A robot's deck is a long lid hinged at the stern. At the bow a single M6 bolt keeps it shut, and this part brings the lid to that bolt.
- It is welded upright to the front face of the lid's first cross tube, 19.05 mm square.
- Taking that tube's lower front edge as datum, the bolt's axis lies 16 mm ahead and 13.4 mm below, and runs across the robot.
- The bolt screws into a fixed eye that lies flat against this part's side.
- The hinge is 1,420 mm behind the bolt, so the welded lid's length will vary by a millimetre or so.
- When a bump leaves the lid weightless, its gas springs and gasket lift the bolt with up to 300 N.
- A bumper runs some 110 mm ahead of the tube.
- Rain and mud. One per robot, 40 a year.

Three hundred newtons is little for steel, so handling and fit decide the shape. I cut it flat from 4.76 mm S235 plate. Against an M6 bolt that gives about 10 MPa of bearing pressure, and the plate is stiff enough not to be knocked aside while the lid stands open.

The hole is a slot, 6.6 mm high and 9.6 mm long, lying fore and aft. It takes up the lid's variation in length, while in height it leaves only 0.6 mm, so the bolt really holds the lid down.

Round the slot is an ear of 12 mm radius, which gives the bolt's head a face above and below the slot. From there the plate reaches upward and back to a weld edge 15.6 mm high on the cross tube's face. The top front corner is rounded to 10 mm. It is painted with the lid.

CAD program (FreeCAD, mm):

```python
"""Hasp tongue, drawn flat: x points aft, y up, and z across the robot. The cross tube's lower front edge lies at x = DECK_FRONT, y = LID_Z."""

import FreeCAD as App
import Part
from FreeCAD import Vector

SKIN = 1.52
PLATE = 4.76
TUBE = 19.05
CLEAR = {3: 3.4, 4: 4.5, 6: 6.6, 8: 9, 10: 11}
DECK_Z = 468
LID_Z = DECK_Z - SKIN - TUBE
HASP, HASP_R, HASP_SLOT = (-1208, 434), 12, 3
DECK_FRONT = -1192


def outline(t, *points):
    """A polygon of thickness t; a third number rounds that corner."""
    corners = [Vector(p[0], p[1], 0) for p in points]
    solid = Part.Face(Part.makePolygon(corners + corners[:1])).extrude(Vector(0, 0, t))
    for p in points:
        if len(p) > 2:
            middle = Vector(p[0], p[1], t / 2)
            edges = [e for e in solid.Edges if e.CenterOfMass.distanceToPoint(middle) < 0.01]
            solid = solid.makeFillet(p[2], edges)
    return solid


def eared(axis, r, t, *points):
    """A lug: a polygon with a round ear at its pivot."""
    pivot = Vector(axis[0], axis[1], 0)
    # The quarter turn puts the cylinder's seam inside the polygon
    ear = Part.makeCylinder(r, t, pivot).rotated(pivot, Vector(0, 0, 1), 90)
    return outline(t, *points).fuse(ear).removeSplitter()


def slot(centre, length, width, t):
    """A slot along x, its length measured between the centres of its ends."""
    x, y = centre
    a, r = length / 2, width / 2
    top_left, top_right = Vector(x - a, y + r, 0), Vector(x + a, y + r, 0)
    low_left, low_right = Vector(x - a, y - r, 0), Vector(x + a, y - r, 0)
    wire = Part.Wire([
        Part.LineSegment(low_left, low_right).toShape(),
        Part.Arc(low_right, Vector(x + a + r, y, 0), top_right).toShape(),
        Part.LineSegment(top_right, top_left).toShape(),
        Part.Arc(top_left, Vector(x - a - r, y, 0), low_left).toShape(),
    ])
    return Part.Face(wire).extrude(Vector(0, 0, t))


shape = eared(HASP, HASP_R, PLATE, (HASP[0] - HASP_R + 1, HASP[1]), (HASP[0] + HASP_R - 1, HASP[1]), (DECK_FRONT, LID_Z + 1), (DECK_FRONT, DECK_Z - 4), (HASP[0] - 6, DECK_Z - 8, 10))

result = shape.cut(slot(HASP, HASP_SLOT, CLEAR[6], PLATE))
Part.show(result)
```
